Each side of a tracked vehicle hangs its wheels on a folded channel of 3 mm S355, open downward, and this part closes the channel so that wheel loads outside it don't twist it. The channel is 39 mm wide inside and 45 mm outside, and its lower edges run level for 326 mm each way from the middle; M6 set screws that need a 3 mm hex key from below sit on its centreline at the middle and 240 mm to each side, and at full rock a rubber sleeve 52 mm long across the channel strikes its underside about 121 mm from the middle with up to 2,800 N. Mud and water get in, and the yearly need is 120.

An open channel is weak in torsion; a fourth wall welded between its lower edges makes it a box, which is stiffer in twist by two orders of magnitude. The floor is a flat strip of the same 3 mm S355 as the channel, so both sides of the weld match in thickness. It is laser-cut to 39 x 652 mm, the inside width and the full level length of the edges.

The floor sits flush with the channel's edges. The 52 mm sleeve is wider than the 45 mm channel, so its blow lands on both side walls as well. Rubber spreads its load, though, and the strip still takes 39/45 of the 2,800 N, or 2,430 N, and bends between the walls. The sleeve is 54 mm in diameter and gives by 2.5 mm, so it presses on about 23 mm of the strip's length. If that length worked alone, with its edges free to turn, the moment would be 2,430 x 39 / 8 = 11,850 N mm and the stress 11,850 / (23 x 3² / 6) = 343 MPa, just under the 355 MPa at which S355 yields. The welded edges and the steel on either side bring it well below that.

Three 8 mm holes lie under the set screws, at the middle and at 240 mm each way. They pass a 3 mm key with room to find the socket, and they drain the box.

The model, in FreeCAD:

```python
"""Beam floor. Its holes lead to the set screws above it, and drain the box."""

import FreeCAD as App
import Part
from FreeCAD import Vector

ARM_Y = 240
BOSS_ACCESS = 8
BEAM_W = 45
BEAM_T = 3
BEAM_END_LOW = 326  # the level lower edge of the channel's side walls, and the floor with it, stops here
BEAM_IN = BEAM_W - 2 * BEAM_T

floor = Part.makeBox(BEAM_IN, 2 * BEAM_END_LOW, BEAM_T, Vector(-BEAM_IN / 2, -BEAM_END_LOW, 0))
holes = [Part.makeCylinder(BOSS_ACCESS / 2, BEAM_T + 2, Vector(0, y, -1)) for y in (-ARM_Y, 0, ARM_Y)]

result = floor.cut(holes)
Part.show(result)
```
